This spring is the measuring element of a viscometer: its twist gives the torque. Datum: the shaft's axis, seen from above, x right.

- Torque 0.0673 N mm at 70°, within 10%; the instrument stores the exact value. Stops limit the twist to 80°.
- Inner end: soldered in a collet 7 mm across. The slit is 0.4 mm wide and runs along x; its outer wall is at y = −2.05.
- Outer end: clamped on a flat at x = 15.35 that faces outwards, by a 5 mm washer centred on y = 4. The stud behind the flat reaches in to x = 12.35. The end must slide along y to set the zero.
- Height between the stud's step and the clamp screw: 2.4 mm.
- No coil may touch another, or the stud.
- 1,500 a year.

I need 0.0673 / 1.222 = 0.055 N mm per radian from a flat spiral. Beryllium copper is springy and solders well. Strip 0.1 × 1.3 mm with about 260 mm active gives 130,000 × 1.3 × 0.1³ / (12 × 260) = 0.054. Thickness counts by its cube: 0.12 mm strip would need 450 mm. The 1.3 mm width fits the 2.4 mm of height. At 80° the stress is only about 35 MPa.

The spiral is built of half turns, from 4.2 mm radius outwards, at 1.7 mm pitch, so the coils stand 1.6 mm apart. The last half turn is wider, 13.2 mm in radius. At the normal pitch the tail would lie at 12.7 mm, and the stud behind it would stand in the next coil.

A straight tongue enters the slit, and a straight tail runs to y = 9, past the washer, so it can slide. The strip is wound and then aged in its form, so it keeps this shape.

The model, in FreeCAD:

```python
"""Hairspring. A spiral of half turns. Its tongue is soldered in the collet's slit; its tail is slid along the stud to set the zero, and clamped."""

import FreeCAD as App
import Part
from FreeCAD import Vector

HAIR_T = 0.1
HAIR_W = 1.3
HAIR_PITCH = 1.7
HAIR_HALF_TURNS = 9
HAIR_R = 4.2
HAIR_LAST = 13.2
HAIR_TAIL = 9
TONGUE_X = -1
TONGUE_BEND = 2
HAIR_RADII = [HAIR_R + k * HAIR_PITCH / 2 for k in range(HAIR_HALF_TURNS)] + [HAIR_LAST]
HAIR_END = 2 * HAIR_LAST - HAIR_RADII[-2]
UP = Vector(0, 0, 1)


def strip_side(d):
    """One long side of the strip, at d outward from its middle line, from tongue to tail."""
    bend_x = HAIR_R - TONGUE_BEND
    y = -TONGUE_BEND - d
    edges = [
        Part.makeLine(Vector(TONGUE_X, y, 0), Vector(bend_x, y, 0)),
        Part.makeCircle(TONGUE_BEND + d, Vector(bend_x, 0, 0), UP, 270, 360),
    ]
    x = HAIR_R
    for k, r in enumerate(HAIR_RADII):
        if k % 2 == 0:
            edges.append(Part.makeCircle(r + d, Vector(x - r, 0, 0), UP, 0, 180))
            x -= 2 * r
        else:
            edges.append(Part.makeCircle(r + d, Vector(x + r, 0, 0), UP, 180, 360))
            x += 2 * r
    edges.append(Part.makeLine(Vector(HAIR_END + d, 0, 0), Vector(HAIR_END + d, HAIR_TAIL, 0)))
    return edges


t = HAIR_T / 2
tail_end = Part.makeLine(Vector(HAIR_END + t, HAIR_TAIL, 0), Vector(HAIR_END - t, HAIR_TAIL, 0))
tongue_end = Part.makeLine(Vector(TONGUE_X, -TONGUE_BEND + t, 0), Vector(TONGUE_X, -TONGUE_BEND - t, 0))
outline = strip_side(t) + [tail_end] + strip_side(-t)[::-1] + [tongue_end]
spring = Part.Face(Part.Wire(outline)).extrude(Vector(0, 0, HAIR_W))

result = spring
Part.show(result)
```
